Job: hold up one side of a horizontal plate at the waist of a robot, from an upright beside it. The plate carries the robot's outer skirt.

Measured from the corner where the upright's outer face meets the plate's underside:

- Upright: 30 mm wide, with a slot up its middle that takes M5 screws 20 and 43 mm below the corner.
- Plate: two M4 threads, 25 mm out from the upright and 32 mm apart, centred on it. Screws come from below.
- Load: 100 N downward at the M4 screws, when a visitor leans on the waist.
- Dry, indoors. It is hidden once built.
- 200 a year.

Two faces at right angles with a few screws each make a bent angle: mild steel, 2 mm thick, laser cut, folded once and zinc plated.

The load stands 25 mm out from the upright. Its 2.5 N m bend the upright leg most at the first M5 hole, where 50 mm of width is left. That gives about 75 MPa, a third of what the steel yields at.

The angle is 56 mm wide, which leaves 12 mm from each M4 hole to the edge. The foot reaches out 38 mm, and the leg runs down 54 mm, 11 mm past the lower M5 screw. The bend has an inside radius of 2 mm, well clear of the screw heads. Plain clearance holes of 4.5 and 5.5 mm let the plate be lined up before it is tightened.

The part in build123d (millimetres):

```python
"""Waist angle, drawn upside down: the origin is the corner between upright and plate, x points out from the upright, and z points down it."""

import math
from build123d import *

SHEET = 2
CLEAR = {3: 3.4, 4: 4.5, 5: 5.5, 6: 6.6, 8: 9}
SIDES = (1, -1)
GUSSET_H = 290
GUSSET_FOOT = 34
ANGLE_W, ANGLE_H, ANGLE_FOOT, ANGLE_SCREWS, ANGLE_BOLTS = 56, 54, 38, (20, 43), (25, 32)
CUT = Mode.SUBTRACT


def folded(corners, t=SHEET):
    """The section of sheet of thickness t, bent at the corners of its middle line with an inside radius of t."""
    with BuildSketch() as section:
        with BuildLine():
            FilletPolyline(*corners, radius=1.5 * t)
            offset(amount=t / 2, kind=Kind.INTERSECTION, side=Side.BOTH)
        make_face()
        for end, near in ((corners[0], corners[1]), (corners[-1], corners[-2])):
            with Locations(Location(end, math.degrees(math.atan2(end[1] - near[1], end[0] - near[0])))):
                Rectangle(2 * t, 2 * t, align=(Align.MIN, Align.CENTER), mode=CUT)
    return Plane.XZ * section.sketch


GUSSET_LINE, ANGLE_LINE = ([(SHEET / 2, height), (SHEET / 2, SHEET / 2), (foot, SHEET / 2)] for height, foot in ((GUSSET_H, GUSSET_FOOT), (ANGLE_H, ANGLE_FOOT)))
ANGLE_HOLES = [(ANGLE_BOLTS[0], s * ANGLE_BOLTS[1] / 2) for s in SIDES]

with BuildPart() as angle:
    extrude(folded(ANGLE_LINE), ANGLE_W / 2, both=True)
    with Locations(*ANGLE_HOLES):
        Hole(CLEAR[4] / 2, 2 * SHEET)
    with Locations(*[Plane.YZ.location * Pos(0, z) for z in ANGLE_SCREWS]):
        Hole(CLEAR[5] / 2, 2 * SHEET)

result = angle.part
```
